- Datum: centre of the frame board's top face, z up, tail +y, mm.
- Covers the electronics of a palm-sized quadcopter and clamps its 1 mm board to the shell below.
- Board: X-shaped, 20.6 across waists, flanks R15.5, ends R4.8 about x, y = ±16.5; Ø3.0 holes at x, y = ±10.5.
- Through those holes, 1.2 mm thread-forming screws rise to z 1.7.
- Guard caps, up to Ø7.45, drop over the motors at x, y = ±16.5, down to z 0.2. Each has an outward lug on the diagonal, R5.35, 26° wide, and two Ø1.1 struts that run outward over the shell, their undersides at z 2.88 at R4.55 from the motor's axis.
- Clips of the shell below catch these lugs. They stand round the board's ends from R5 outward, 94° wide about the diagonal, up to z 2.3.
- Charging socket: 4.25 wide, 3.4 high, y 6.3 to 10.5; ears 7.65 wide, 1.5 high, y 7.3 to 10.1. Children lever on its plug.
- Aerial: Ø0.5 wire curled at R5.7, z 1.7.
- Motors at (16.5, -16.5) and (-16.5, 16.5) turn clockwise; fitters must see which.
- Blades sweep above z 7.
- Straight-opening tools, walls from 0.9 mm. 100,000 a year.

A thin cover with bosses and a tight socket opening suits injection-moulded ABS. The general wall is 0.95 mm and the crown 4.1 mm high, which leaves 3.15 mm inside for the aerial.

The socket is taller than that, so a hood rises to 4.4 mm over it. The opening closes round socket and ears with about 0.1 mm of play, so a levered plug bears on the shell as well as on the solder. The opening runs down to the rim, so it needs no slide.

Four Ø2.8 bosses pass into the board's holes and locate it. They end 0.8 mm down, short of the board's underside, so the screws clamp the board. Ribs tie each boss to both walls of its arm. At Ø2.7 the boss walls would be 0.85 mm, a little under the 0.9 mm limit. Ø2.8 gives 0.9 mm, and still 0.1 mm of play all round in the board's holes. Their filling is to be tested. The pilot holes end at z 1.95. At z 2.2 they would leave only about 0.7 mm of canopy over them; z 1.95 leaves 0.9 mm, and still 0.25 mm beyond the screws' tips.

At the motors, collars with a 7.7 mm bore clear the guard's caps. Their outer walls run straight up from R4.8 at the rim with 1° of draft, which makes the lips 0.9 mm thick. Walls that curve in to R4.55 at the top would thin the lips to 0.7 mm, under the 0.9 mm limit. The collars are 2.7 mm high. At 2.9 mm they would touch the guard's struts, which dip to z 2.86 over the lips' outer edge; 2.7 mm leaves 0.16 mm under them. Over the arm so low a wall can't hold the whole 0.8 mm blend, so the blend is cut off level with the lip. A 32° slot in each lets the lug through with 3° to spare on each side. A small pip marks the two clockwise collars. A ball that stands out only 0.15 mm from the wall would already catch in a straight-opening tool by its underside. So the pip runs down to the rim as a drafted, half-round rib, 0.8 mm wide there. It stands out 0.4 mm, 120° round from the diagonal and so clear of the clips.

The model, in build123d:

```python
"""Upper shell."""

import functools
import math
from build123d import *

ROTOR = 16.5  # each rotor axis from the middle, in x and in y
ARM = ROTOR * math.sqrt(2)
ARMS = {"front right": 225, "front left": 315, "rear left": 45, "rear right": 135}
SENSE = dict(zip(ARMS, (1, -1, 1, -1)))  # 1: anticlockwise from above
BOARD_T = 1
WAIST, FLANK_R, FLANK_ARC, POD_R, POD_BLEND = 10.3, 15.5, 54, 4.8, 0.8  # the outline of board and shells
WALL = 0.95
DRAFT = 1
RIB_T, LEAD_IN, PLAY = 0.9, 0.2, 0.2  # PLAY: between moulded faces that must not bind
MOTOR_D = 6
CROWN_AT = (0, 3.5, 10.5)
CANOPY = ((4.1, 4.1, 3.1, 2.1), 0.55, 0.76, 0.15)
SOCKET_W = 4.25
SOCKET_L = 4.2
SOCKET_H = 3.4
MOUTH_Y = 10.5
EAR_SPAN = 7.65
EAR_L = 2.8
EAR_H = 1.5
EAR_BACK = 0.4
COLLAR_H, COLLAR_BORE = 2.7, 7.7  # the guard's struts pass just over the collars
HOOD_W, HOOD_H, HOOD_FROM, HOOD_EDGE, HOOD_SLOPE = 6.3, 4.4, 1, 0.4, 10  # it ends flush with the socket's mouth; a full wall over the socket sets its height
SHOULDER_W, SHOULDER_H, SHOULDER_EDGE = 9.6, 2.6, 1.2
PORT_PLAY = 0.1  # the hood closes on the socket and its ears, and takes a pry on the plug
PIP_D, PIP_AT, PIP_H, PIP_TURN = 0.8, 4.8, 2.1, 120  # a pip marks each clockwise pod; it runs down to the rim, so that the tool can open
SCREW_AT = 10.5  # x = y
BOSS_D, PILOT_D, PILOT_TOP, PILOT_LEAD = 2.8, 1, 1.95, 0.1
CAGE_R = 3.98
LUG_R, LUG_ARC, PLAY_ARC = 5.35, 26, 3  # the guard's lug, and its play in the collar's slot, in degrees to each side
UP = (Align.CENTER, Align.CENTER, Align.MIN)


def tan(degrees):
    return math.tan(math.radians(degrees))


def pod(name, z=0):
    """The place of a rotor axis, with x pointing outward along its arm."""
    return Rot(0, 0, ARMS[name]) * Pos(ARM, 0, z)


def pods(z=0):
    return [pod(name, z) for name in ARMS]


def corners(at, z=0):
    """Four places on the diagonals, at x = y = at."""
    return [Rot(0, 0, angle) * Pos(at * math.sqrt(2), 0, z) for angle in ARMS.values()]


def turned(*points, arc=360):
    """A solid of revolution about z, through (radius, height) points. With arc, a sector of it to both sides of +x."""
    with BuildPart() as solid:
        with BuildSketch(Plane.XZ.rotated((0, 0, -(arc % 360) / 2))):
            Polygon(*points, align=None)
        revolve(axis=Axis.Z, revolution_arc=arc)
    return solid.part


def sector(inner, outer, low, high, arc):
    return turned((inner, low), (outer, low), (outer, high), (inner, high), arc=arc)


def pillow(crown, shoulder, full, lean, wall=0):
    """A smooth X-shaped body on z = 0: eight mirrored patches, each from half a flank up to the crown line of an arm. With wall, the room in it."""
    radius, arc = FLANK_R + wall, math.radians(FLANK_ARC)
    handle = 4 / 3 * math.tan(arc / 4) * radius
    start, end = Vector(0, WAIST - wall), Vector(radius * math.sin(arc), WAIST + FLANK_R - radius * math.cos(arc))
    rim = [start, start + (handle, 0), end - Vector(math.cos(arc), math.sin(arc)) * handle, end]
    net = []
    for foot, at, height in zip(rim, (*CROWN_AT, (end.X + end.Y) / 2), crown):
        top, inward = Vector(0, 0, height - math.copysign(wall, height)), Vector(at, at) - foot
        net.append([foot, foot + inward.normalized() * lean + top * shoulder, foot + inward * (1 - full) + top, foot + inward + top])
    for k in (1, 2):  # no crease where two patches meet at the waist
        net[1][k] = net[0][k] + (handle + 0.4 * k, 0) - (net[0][k] - net[0][k - 1]) * k * CROWN_AT[1] / (3 * net[0][2].Y)
    patch, flank, cut = Face.make_bezier_surface(net), Edge.make_bezier(*rim), Edge.make_line(end, (end.Y, end.X))
    tip = Face(Wire([Edge.make_bezier(*net[3]), Edge.make_bezier(*[(p.Y, p.X, p.Z) for p in net[3]]), cut]))
    round_z = lambda *shapes: [shape.rotate(Axis.Z, 90 * k) for shape in shapes for k in range(4)]
    return Solid(Shell([*round_z(patch, patch.mirror(Plane.YZ), tip), Face(Wire(round_z(flank, flank.mirror(Plane.YZ), cut)))]))


def arm_seams(part):
    """The edges in which the arms run into the pods."""
    from_axis = lambda p: math.hypot(abs(p.X) - ROTOR, abs(p.Y) - ROTOR)
    return [e for e in part.edges().filter_by(GeomType.BSPLINE) if CAGE_R < from_axis(e @ 0.5) < POD_R and abs((e @ 0.5).Z) > 0.01]


def tail_block(width, height, start, end):
    """A drafted block on the rim's plane, from one y to another."""
    with BuildPart() as block:
        with BuildSketch(Plane.XZ.offset(-start)):
            Trapezoid(width, height, 90 - DRAFT, align=(Align.CENTER, Align.MIN))
        extrude(amount=start - end)
    return block.part


def hood_ramp(height):
    """The plane in which the hood's roof runs down from the back of the socket into the canopy."""
    return Plane((0, MOUTH_Y - SOCKET_L - PLAY, height), z_dir=(0, -tan(HOOD_SLOPE), 1))


@functools.cache
def make_upper_shell():
    """Origin: the middle of the rim, which lies on the board."""
    with BuildPart() as room:
        add(pillow(*CANOPY, WALL))
        with Locations(corners(SCREW_AT)):  # screw bosses, tied to both walls of their arms
            Cylinder(BOSS_D / 2, COLLAR_H, align=UP, mode=Mode.SUBTRACT)
            Box(RIB_T, 2 * POD_R, COLLAR_H, align=UP, mode=Mode.SUBTRACT)
    ears = MOUTH_Y - EAR_BACK - EAR_L - PLAY
    with BuildPart() as hood:
        add(tail_block(HOOD_W, HOOD_H, HOOD_FROM, MOUTH_Y))
        split(bisect_by=hood_ramp(HOOD_H), keep=Keep.BOTTOM)
        fillet([e for e in hood.edges() if abs((e % 0).Y) > 0.5 and (e @ 0.5).Z > HOOD_H / 2], HOOD_EDGE)
    with BuildPart() as shoulders:
        add(tail_block(SHOULDER_W, SHOULDER_H, ears - WALL, MOUTH_Y))
        fillet(shoulders.edges().filter_by(Axis.Y).group_by(Axis.Z)[-1], SHOULDER_EDGE)
    with BuildPart() as port:  # of the charging socket and its ears
        add(tail_block(SOCKET_W + 2.5 * PORT_PLAY, SOCKET_H + PORT_PLAY, HOOD_FROM, MOUTH_Y + WALL))
        split(bisect_by=hood_ramp(SOCKET_H + PORT_PLAY), keep=Keep.BOTTOM)
        add(tail_block(EAR_SPAN + 2.5 * PORT_PLAY, EAR_H + PORT_PLAY, ears, MOUTH_Y + WALL))
    with BuildPart() as pip:
        with Locations((PIP_AT, 0, 0)):
            Cone(PIP_D / 2, PIP_D / 2 - PIP_H * tan(DRAFT), PIP_H, align=UP)
    with BuildPart() as shell:
        add(pillow(*CANOPY))
        with Locations(pods()):  # collars, tall enough to hold the blend, then cut to height
            Cone(POD_R, POD_R - 2 * COLLAR_H * tan(DRAFT), 2 * COLLAR_H, align=UP)
        fillet(arm_seams(shell.part), POD_BLEND)
        with Locations(pods(COLLAR_H)):
            Cylinder(POD_R + POD_BLEND, 2 * COLLAR_H, align=UP, mode=Mode.SUBTRACT)
        add(hood.part)
        add(shoulders.part)
        add(room.part, mode=Mode.SUBTRACT)
        add(port.part, mode=Mode.SUBTRACT)
        with Locations(pods()):  # bores for the guard's caps, and slots for their lugs
            Cone(COLLAR_BORE / 2 + COLLAR_H * tan(DRAFT / 2), COLLAR_BORE / 2, COLLAR_H, align=UP, mode=Mode.SUBTRACT)
            add(sector(MOTOR_D / 2, LUG_R, 0, COLLAR_H, LUG_ARC + 2 * PLAY_ARC), mode=Mode.SUBTRACT)
        with Locations([pod(name) * Rot(0, 0, PIP_TURN) for name in ARMS if SENSE[name] < 0]):
            add(pip.part)
        with Locations(corners(SCREW_AT)):  # the bosses locate the board, and end short of its underside, so that the screws clamp it
            end = PLAY - BOARD_T
            add(turned((0, 0), (BOSS_D / 2, 0), (BOSS_D / 2, end + LEAD_IN), (BOSS_D / 2 - LEAD_IN, end), (0, end)))
            add(turned((0, end), (PILOT_D / 2 + PILOT_LEAD, end), (PILOT_D / 2, end + PILOT_LEAD), (PILOT_D / 2, PILOT_TOP), (0, PILOT_TOP)), mode=Mode.SUBTRACT)
    return shell.part


result = make_upper_shell()
```
